A robotic mower's blade motor hangs in a round cup that slides up and down through the floor to set the cutting height. Design the ring under the floor that guides the cup and keeps water out. It also guides the shoe that clamps the cup.

Take the cup's axis as datum, with z from the ground. The cup is 70.0 mm across and travels 35 mm. The floor's underside is at z=98, with a hole of 71.2 mm for the cup and four holes cored for 4.2 mm screws on a 101 mm circle, the first at 45°. A motor trough crosses behind: radius 27, its axis along x at y=−67, z=112.

The shoe is 18 wide and 5.2 high, underside at z=87.2, and moves radially at −21°. It pushes with 100 N. The cam behind it, 30 mm across and from z=88 to 90.5, comes within 47 mm of the axis. The mower's blade throws wet grass at all this. One per mower; 12,000 a year.

The ring needs a true bore, screw lugs and a tunnel in one piece, so it is injection moulded in glass-filled nylon. It is parted at its sealing face, with one slide for the tunnel.

The bore is 70.3 mm at its lower edge and slightly wider above, so that edge is closest to the cup and scrapes it as it rises.

Above the bore is a groove of 74 mm diameter, closed by the floor. A 2.5 mm O-ring there has 2 mm of room, a squeeze of 20 %, and stays squeezed when the shoe pushes the cup 0.15 mm aside. A second O-ring, 2 mm in a groove 1.55 deep, seals the collar to the floor.

The tunnel is 18.3 × 5.4 mm, which leaves the shoe free but upright. A block round it ends at 46.4 mm, short of the cam. The collar's rim reaches 48 mm, but the tunnel is cut through it and leaves the cam room.

The rest is cored from below to a 4 mm plate with two skirts of about 3 mm, the outer one thinned to 1 mm beside the screw heads. The rear edge is cut away round the trough. With plain coring, that would leave only 0.6 mm between the plate and the outer skirt at the rear, which may not fill and would crack easily. So the coring's upper corner is filled there to follow the cut, which leaves 2 mm and keeps the skirt below it thin.

The part in CadQuery (millimetres):

```python
"""Collar. Guides and seals the cup under the floor, and guides the clamp shoe. Its bore is closest at the lower edge, which scrapes the cup clean.

Its grooves take O-rings 78 x 2 and 69.5 x 2.5; the second is greased and squeezed by 20 %, and by 14 % where the clamp pushes the cup away. The cup slides with about 45 N."""

import math
import cadquery as cq

DRAFT = 1
AXLE_Z = 112
LEAD_IN = 0.3
FLOOR_Z = 98
TROUGH_R = 27
BLADE_AT = (0, 67)
CUP_D = 70
COLLAR_D, COLLAR_Z, COLLAR_PCD = 96, 85, 101
LEVER_ANGLE = -21
LEVER_REACH = 64
LEVER_R = 15
LEVER_THROW = 2
LEVER_PAST = 10
SHOE_W = 18
SHOE_T = 5.2
SHOE_Z = 87.2

COLLAR_BORE = CUP_D + 0.3
COLLAR_GLAND = CUP_D + 4  # groove for the cup's O-ring
SHOE_BACK = LEVER_REACH - LEVER_R - LEVER_THROW * math.cos(math.radians(LEVER_PAST))


def shoe_tunnel(end):
    """The clamp shoe's way through the collar, along x."""
    length = end - (CUP_D / 2 - 3)
    widening = 2 * length * math.tan(math.radians(0.5))
    return (
        cq.Workplane("YZ", origin=(end, 0, SHOE_Z + SHOE_T / 2))
        .rect(SHOE_W + 0.3 + widening, SHOE_T + 0.2 + widening)
        .extrude(-length, taper=0.5)
    )


def screws(z):
    """A workplane at height z with the collar's screw positions."""
    return cq.Workplane("XY", origin=(0, 0, z)).polarArray(COLLAR_PCD / 2, 45, 360, 4)


bore, gland, r, top = COLLAR_BORE / 2, COLLAR_GLAND / 2, COLLAR_D / 2, FLOOR_Z

collar = (
    cq.Workplane("XZ")
    .polyline([
        (bore, COLLAR_Z), (bore + 3, COLLAR_Z), (bore + 3.3, top - 5.5), (bore + 4.6, top - 4),
        (r - 3.2, top - 4), (r - 2.9, COLLAR_Z + 3), (r - 0.2, COLLAR_Z + 3),
        (r, top), (41.4, top), (41.4, top - 1.55), (38.8, top - 1.55), (38.8, top), (gland, top),
        (gland, top - 3.2), (bore + 0.1 + LEAD_IN, top - 3.2), (bore + 0.1, top - 3.2 - LEAD_IN),
    ])
    .close()
    .revolve(360, (0, 0, 0), (0, 1, 0))
    .edges(cq.selectors.RadiusNthSelector(-2))
    .fillet(1)
)

bosses = (
    screws(top).circle(10.5 / 2).extrude(-4, taper=DRAFT)
    .cut(cq.Workplane("XY", origin=(0, 0, top - 5)).circle(r - 2.5).extrude(5))
)
collar = (
    collar.union(bosses)
    .cut(screws(top - 5).circle(4.6 / 2).extrude(5))
    .cut(screws(COLLAR_Z).circle(9 / 2).extrude(top - 4 - COLLAR_Z, taper=DRAFT))
)

shoe_guide = (
    cq.Workplane("XY", origin=(0, 0, top - 3.5))
    .center((bore + SHOE_BACK) / 2, 0)
    .rect(SHOE_BACK - bore - 1.2, SHOE_W + 5.2)
    .extrude(COLLAR_Z - (top - 3.5), taper=DRAFT)
)
collar = (
    collar.union(shoe_guide.rotate((0, 0, 0), (0, 0, 1), LEVER_ANGLE))
    .cut(shoe_tunnel(r + 4).rotate((0, 0, 0), (0, 0, 1), LEVER_ANGLE))
)

across = cq.Workplane("YZ", origin=(0, -BLADE_AT[1], AXLE_Z))
trough = across.circle(TROUGH_R + 1).extrude(60, both=True)
web = (
    cq.Workplane("YZ", origin=(0, -BLADE_AT[1], AXLE_Z))
    .circle(TROUGH_R + 3)  # leaves 2 mm between the trough's cut and the coring
    .extrude(60, both=True)
    .intersect(cq.Workplane("XY", origin=(0, 0, COLLAR_Z + 3)).circle(r - 2).extrude(top - 3.5 - (COLLAR_Z + 3)))
)
collar = collar.union(web).cut(trough)

result = collar
```
